A column with a laser on top stands on a machine's 1.5 mm sheet roof. This part lies under the roof and passes the load into the frame. Datum: the column's axis at the roof's underside, x across, y lengthwise.

- Frame: two steel tubes along x, their facing sides at y = ±140, tops touching the roof.
- Column foot: 290 by 260 mm, held by four M6 screws at x = ±135, y = ±100. They reach 6.5 mm below the roof and cannot be held from underneath.
- Two lifting shafts at x = 0, y = ±80 carry end washers of 42 mm, which sink about 100 mm below the roof. A 20 mm screw sinks at the centre.
- Load: 580 N downward, centred up to 60 mm ahead of the column's axis.
- 120 a year.

The load has to cross a 280 mm gap while the middle stays open for the shafts. A flat plate does both: mild steel S235, 6 mm thick, 340 × 280 mm, laser cut. It fills the gap exactly and is welded to both tubes along its long edges.

Nobody can hold a nut below, so the four M6 holes are tapped in the plate. Six millimetres gives one diameter of thread, which the screws fill.

One window of 70 × 210 mm with 20 mm corners passes both washers and the central screw. The washers reach y = ±101 and the window ±105, so 4 mm remain at each end.

The strips beside the window are 135 mm wide. With the load 60 mm ahead, each front screw puts 232 N at 40 mm from a tube, at most 9.3 N m, which makes about 11 MPa.

The model, in CadQuery:

```python
"""Column bed. Here y counts from the machine's front, so the column's axis stands at y = 1020; z = 0 is the roof's underside."""

import cadquery as cq

SIDES = (-1, 1)


def corners(u, v, about=(0, 0)):
    return [(about[0] + i * u, about[1] + j * v) for i in SIDES for j in SIDES]


BED = 6
COLUMN_BED_Y = (880, 1160)
COLUMN_Y = 1020
COLUMN_BOLTS = corners(135, 100)
COLUMN_WELL = (70, 210)

roof = cq.Workplane("XY", origin=(0, COLUMN_Y, 0))

well = roof.rect(*COLUMN_WELL).extrude(-BED).edges("|Z").fillet(20)

bed = (
    roof.rect(2 * 170, COLUMN_BED_Y[1] - COLUMN_BED_Y[0])
    .extrude(-BED)
    .cut(well)
    # A thread at its major diameter
    .pushPoints(COLUMN_BOLTS)
    .hole(6, BED)
)

result = bed
```
